- Job: the middle post in the front frame of a rabbit run. It divides a fixed wire panel from a door opening.
- Datum: the post's vertical centreline; left and right as seen from outside.
- Above and below: two rails, 18 mm thick, with 433 mm between them. Each has a round-ended mortise on the centreline, 8.2 mm wide, 27.2 mm long and 7 mm deep.
- Left, on the inner face: a wire panel whose edge lies 1.5 mm left of the centreline. It needs at least 8 mm of wood for staples.
- Right, on the inner face: a door stop glued on, starting 1 mm right of the centreline.
- The door's free edge hangs 18 mm right of the centreline and needs a 3 mm gap.
- Load: an animal pushing outward with 50 N at mid-height.
- Outdoors, wet and dry.
- 5,000 a year.

The door fixes the right edge at 15 mm from the centreline. I make the left side the same, so the post is 30 mm wide. That gives the wire 13.5 mm of wood and the stop 14 mm.

It is planed spruce, 18 mm thick to lie flush with the rails. A 50 N push at mid-height gives 50 x 433 / 4 = 5,400 N·mm over 1,620 mm³, or 3.3 MPa.

Each end has a glued tenon 8 mm thick and 6.5 mm long, which leaves 0.5 mm at the bottom of the mortise. Both edges are shouldered by 5 mm. The tenon is then 20 mm wide and clears the curve of the mortise's round ends, while the 30 mm post covers them. The rails trap the post, so it has no screws. It is crosscut and tenoned, and either end can go up.

The model, in CadQuery:

```python
"""Run upright, lying along x, with a shoulder at x = 0 and its centreline at y = 15."""

import cadquery as cq

BAR_W, BAR_T = 30, 18
TENON_T = 8  # glued stub tenons
SET_IN = 5  # edge shoulder of a tenon, which covers the mortise's round end
SHALLOW = 7  # depth of the rails' mortises
RUN_H = 493
END_PLAY = 0.5

length, tenon = RUN_H - 2 * BAR_W, SHALLOW - END_PLAY

tenons = (
    cq.Workplane("XY", origin=(-tenon, SET_IN, 0))
    .box(length + 2 * tenon, BAR_W - 2 * SET_IN, TENON_T, centered=(False, False, True))
)

result = (
    cq.Workplane("XY")
    .box(length, BAR_W, BAR_T, centered=(False, False, True))
    .union(tenons)
)
```
